In a small quadcopter four flat arms, 3.42 mm thick, are clamped from above by this plate and from below by another, and two circuit boards stand on top of it. Measured from the centre of the boards' 20 x 20 mm screw square, M2 screws come up from below at its four corners and at x ±19.7, y -8.5 and x ±21.6, y +21.2; each arm has two 3.1 mm holes at these places and must be located there as well as clamped, while sleeves 5.8 mm across at x ±12.4, y -22 and +23.7 have to stay clear. A hard landing levers a rear arm upwards against the plate with about 310 N at its outer screw, and 500 plates are needed a year for dry outdoor use.

The plate has to hold eight threads, locate four arms and take 310 N at one screw. I rout it from 1.52 mm 7075-T6 sheet and anodise it.

The sheet is too thin for a good M2 thread, so all eight holes are 2.9 mm, for knurled press nuts with a 3.0 mm shank. A 2.6 mm long shank stands 2.6 - 1.52 = 1.1 mm out of the underside and enters the arm's 3.1 mm hole. That locates the arm without a separate pin. The nut's 4 mm flange lies on top, so the landing load presses it onto the plate: 310 / (π/4 x (4² - 2.9²)) = 52 MPa. How far the plate bends is to be tested.

The outline reaches out in four ears round the outer screws and draws in between them, clear of the sleeves. A 12 x 14 mm window takes out metal between the boards' screws. Inside corners have radii of 1.3 mm or more for the cutter.

The model, in build123d:

```python
"""Middle plate. The centre of the boards' screw square lies at x 0, y -28; the underside is at z 0."""

from math import cos, radians, sin
from build123d import *

PLATE_T = 1.52
MIDDLE_T = PLATE_T
FRONT_MOTOR, FRONT_SWEEP = (72, -53.5), -18
REAR_MOTOR, REAR_SWEEP = (67, 53.5), 53
FRONT_CLAMP, REAR_CLAMP = 55, 75.5  # from the motor to the outer clamp screw
STACK_Y, STACK_PITCH = -28, 20  # 20 x 20 flight stack
NUT_HOLE = 2.9
MIDDLE_EDGE = [(13.5, -42.3, 2), (15.5, -39.2, 1.3), (21.9, -41, 3), (24.1, -34.2, 3), (17, -31.5, 2), (17, -18.6, 3), (26.5, -6, 3),
               (21, -1.9, 3), (14, -11.3, 1.3), (6, -11.3, 2), (4, -13, 2)]
MIDDLE_WINDOW = (12, 14)


def both_sides(points):
    return [(s * x, y) for x, y in points for s in (1, -1)]


def whole(half):
    """A half outline with its mirror image."""
    return half + [(-x, y, r) for x, y, r in reversed(half)]


def rounded(corners):
    """The face inside x, y, radius corners."""
    with BuildSketch(mode=Mode.PRIVATE) as sketch:
        with BuildLine():
            FilletPolyline([c[:2] for c in corners], radius=[c[2] for c in corners], close=True)
        make_face()
    face = sketch.sketch.face()
    return face if face.normal_at().Z > 0 else -face


def square(y, pitch):
    return [(sx * pitch / 2, y + sy * pitch / 2) for sx in (1, -1) for sy in (-1, 1)]


def on_arm(motor, sweep, along, across=0):
    """A place in the frame from a place on the left arm."""
    a = radians(sweep)
    return motor[0] + along * cos(a) - across * sin(a), motor[1] + along * sin(a) + across * cos(a)


STACK_SCREWS = square(STACK_Y, STACK_PITCH)
CLAMP_SCREWS = both_sides([on_arm(FRONT_MOTOR, FRONT_SWEEP, -FRONT_CLAMP), on_arm(REAR_MOTOR, REAR_SWEEP, -REAR_CLAMP)])

with BuildPart() as plate:
    with BuildSketch():
        add(rounded(whole(MIDDLE_EDGE)))
        with Locations((0, STACK_Y)):
            RectangleRounded(*MIDDLE_WINDOW, 3, mode=Mode.SUBTRACT)
        with Locations(STACK_SCREWS + CLAMP_SCREWS):
            Circle(NUT_HOLE / 2, mode=Mode.SUBTRACT)
    extrude(amount=MIDDLE_T)

result = plate.part
```
